- Ties together the lower edges of a toy's two side frames, so that they can't slide off sideways.
- Datum: robot's centre, X lengthwise, Y across, heights from the cross shaft.
- Each frame has two plates, at Y 28.0 to 30.7 and 36.3 to 39.0, mirrored on the other side.
- Every plate has 3 mm round notches at X ±8.2, height −13.3. They open downward through a 2.4 mm throat with a flared mouth.
- A gearbox 18 mm wide passes over the middle. Its underside is at −11.9 from X −5.5 to 11 and slopes down from X −5.5 toward −X.
- A child fits it from below by hand, without tools.
- Load: hand forces while the toy is held; indoor use.
- 100,000 a year.

The gearbox decides the outline. Two triangles meet tip to tip, so the piece is narrow where it passes under the case: about 5.5 mm to each side of centre at the case's edge. At 2.5 mm thick it clears the case's underside by 0.15 mm.

Four 3 mm prongs reach into the notches. Each is slit 1 mm wide over its last 8.2 mm, so it can close by 0.6 mm through the outer plate's throat and spring open behind it. At the inner plate, flats leave the prong 2.2 mm wide, and it passes that throat freely. Only one notch per prong has to click.

Two 4.2 mm collars on each prong stand between the plates, 0.2 mm from each, and stop the frame in both directions. ABS bears the bending of the prongs, and moulding forms bars, prongs and collars in one shot.

The model, in FreeCAD:

```python
"""Brace. Two triangles tip to tip. Its four split prongs click into the outer plates' notches, and their collars keep the frames on.

Z = 0 is the height of the notches' centres, 13.3 below the cross shaft."""

import FreeCAD as App
import Part
from FreeCAD import Vector

PLAY = 0.2                  # on the diameter of a running fit
END_PLAY = 0.2              # between layers that slide on each other
LEAD_IN = 0.3
LINK_T = 2.5
EDGE_R = 0.4
FRAME_Y = 33.5
PLATE_IN = 2.8
PLATE_OUT = 5.5
NOTCH = (8.2, -13.3)
NOTCH_THROAT = 2.4
BRACE_D, BRACE_WAIST, BRACE_GAP, BRACE_PROUD, BRACE_COLLAR_D, BRACE_COLLAR_T = 3, (2.4, 2.6), 0.8, 0.5, 4.2, 1.2
PRONG_SLIT, PRONG_SLIT_L = 1, 8.2   # so that a prong can spring through its notch


def post(diameter, start, end):
    """A round boss along Y."""
    return Part.makeCylinder(diameter / 2, abs(end - start), Vector(0, min(start, end), 0), Vector(0, 1, 0))


FRAME_PARTING = (PLATE_IN + PLATE_OUT) / 2

bar_y = FRAME_Y - PLATE_OUT - BRACE_D / 2 - BRACE_GAP
corner = (NOTCH[0], bar_y)
tip_y = FRAME_Y + PLATE_OUT + BRACE_PROUD

# One triangle of bars
points = [Vector(x, y, -LINK_T / 2) for x, y in (corner, BRACE_WAIST)]
points = [points[0], Vector(-corner[0], corner[1], -LINK_T / 2),
          Vector(-BRACE_WAIST[0], BRACE_WAIST[1], -LINK_T / 2), points[1]]
middle = Part.Face(Part.makePolygon(points + points[:1]))
outer = middle.makeOffset2D(BRACE_D / 2)
inner = middle.makeOffset2D(-BRACE_D / 2 + LEAD_IN, join=2)
bars = outer.extrude(Vector(0, 0, LINK_T)).cut(inner.extrude(Vector(0, 0, LINK_T)))

# One prong, on the Y axis
prong = post(BRACE_D, bar_y - EDGE_R, tip_y - LEAD_IN)
lead_in = Part.makeCone(BRACE_D / 2, BRACE_D / 2 - LEAD_IN, LEAD_IN, Vector(0, tip_y - LEAD_IN, 0), Vector(0, 1, 0))
collars = []
for end in (1, -1):
    face = FRAME_Y + end * (PLATE_IN - END_PLAY)
    collars.append(post(BRACE_COLLAR_D, face, face - end * BRACE_COLLAR_T))
prong = prong.fuse([lead_in] + collars)
prong.rotate(Vector(0, 0, 0), Vector(0, 1, 0), 90)   # the round faces' seams fall in the slit

cuts = [Part.makeBox(PRONG_SLIT, 2 * PRONG_SLIT_L, 2 * BRACE_COLLAR_D,
                     Vector(-PRONG_SLIT / 2, tip_y - PRONG_SLIT_L, -BRACE_COLLAR_D))]
flat_l = PLATE_OUT - PLATE_IN + 2 * END_PLAY
for side in (1, -1):   # flats pass the inner plate's notch
    x = side * (NOTCH_THROAT - PLAY + BRACE_D) / 2
    cuts.append(Part.makeBox(BRACE_D, flat_l, BRACE_D,
                             Vector(x - BRACE_D / 2, FRAME_Y - FRAME_PARTING - flat_l / 2, -BRACE_D / 2)))
prong = prong.cut(cuts)

half = bars.fuse([prong.translated(Vector(x, 0, 0)) for x in (NOTCH[0], -NOTCH[0])])

# The waist joins the two triangles
waist = [Part.makeBox(LINK_T, 2 * BRACE_WAIST[1], LINK_T,
                      Vector(side * (BRACE_WAIST[0] - END_PLAY) - LINK_T / 2, -BRACE_WAIST[1], -LINK_T / 2))
         for side in (1, -1)]
brace = half.fuse([half.rotated(Vector(0, 0, 0), Vector(0, 0, 1), 180)] + waist).removeSplitter()

result = brace
Part.show(result)
```
